Three hoses and a cable must follow the inner stage of a lift mast. They come off a sheave, turn at the bottom and climb to the mast's head. This part carries them and rises with the inner stage. 150 a year.

Mast lowered; x forward, y left, z up from the floor.
- Top: a steel shelf of the inner stage, underside z = 3,310, over x = 725, y = 415.
- Bottom: an arm that holds the hoses under the sheave joins on at z = 400, on the +y side.
- Guide on the middle stage: a plastic slot 32 × 32 about (725, 415), z 3,165 to 3,177, open toward +y beyond y = 417. The part slides 2,760 up through it and must not leave it.
- Lines: a 32 mm bundle on the +y side, clipped with M6 screws at most 550 apart from z = 520 to 3,250.

Other mast parts reach y = 385. Loads are the lines' weight and small side pulls.

The guide wants a straight, even section almost 3 m long, so this is square tube, 30 × 30 × 4 in S355, sawn to 2,930 mm. It has 1 mm of play on the three closed sides of the 32 mm slot. Round tube would slide as well, but clips would not sit flat on it.

It runs from z = 380 to the shelf at 3,310. After 2,760 of travel its lower end is still 25 mm below the guide, so it can't slip out.

Six 9 mm holes, 546 mm apart, take M6 rivet nuts for the clips. They go through the +y wall only, the side that the guide leaves open, so clips and hoses pass by.

Hanging free, a side pull of 10 N at the foot moves it about 9 mm. That is acceptable when the mast is down; when it is up, the guide holds the pole near its foot on all sides but the open one.

CAD program (OpenSCAD, mm):

```openscad
// Moving pole.

$fn = 96;

HEAD_BOX_Z = [3310, 3440];
POLE = 30;
POLE_WALL = 4;
POLE_R = 6;
POLE_Y = 415;
MOVING_POLE_X = 725;
MOVING_POLE_Z = 380;
CLIP_Z = [520 : 546 : 3250];
CLIP_HOLE = 9;
eps = 0.01;

x = MOVING_POLE_X;
low = MOVING_POLE_Z;
high = HEAD_BOX_Z[0];

module pane(size, r) {
    offset(r = r) square(size - 2 * r, center = true);
}

// The holes for the cable clips, through the far wall only.
module clip_holes() {
    for (z = CLIP_Z)
        translate([x, POLE_Y + POLE / 2 - POLE_WALL - eps, z])
            rotate([-90, 0, 0])
                cylinder(d = CLIP_HOLE, h = POLE_WALL + 2 * eps);
}

difference() {
    translate([x, POLE_Y, low])
        linear_extrude(height = high - low)
            difference() {
                pane(POLE, POLE_R);
                pane(POLE - 2 * POLE_WALL, POLE_R - POLE_WALL);
            }
    clip_holes();
}
```
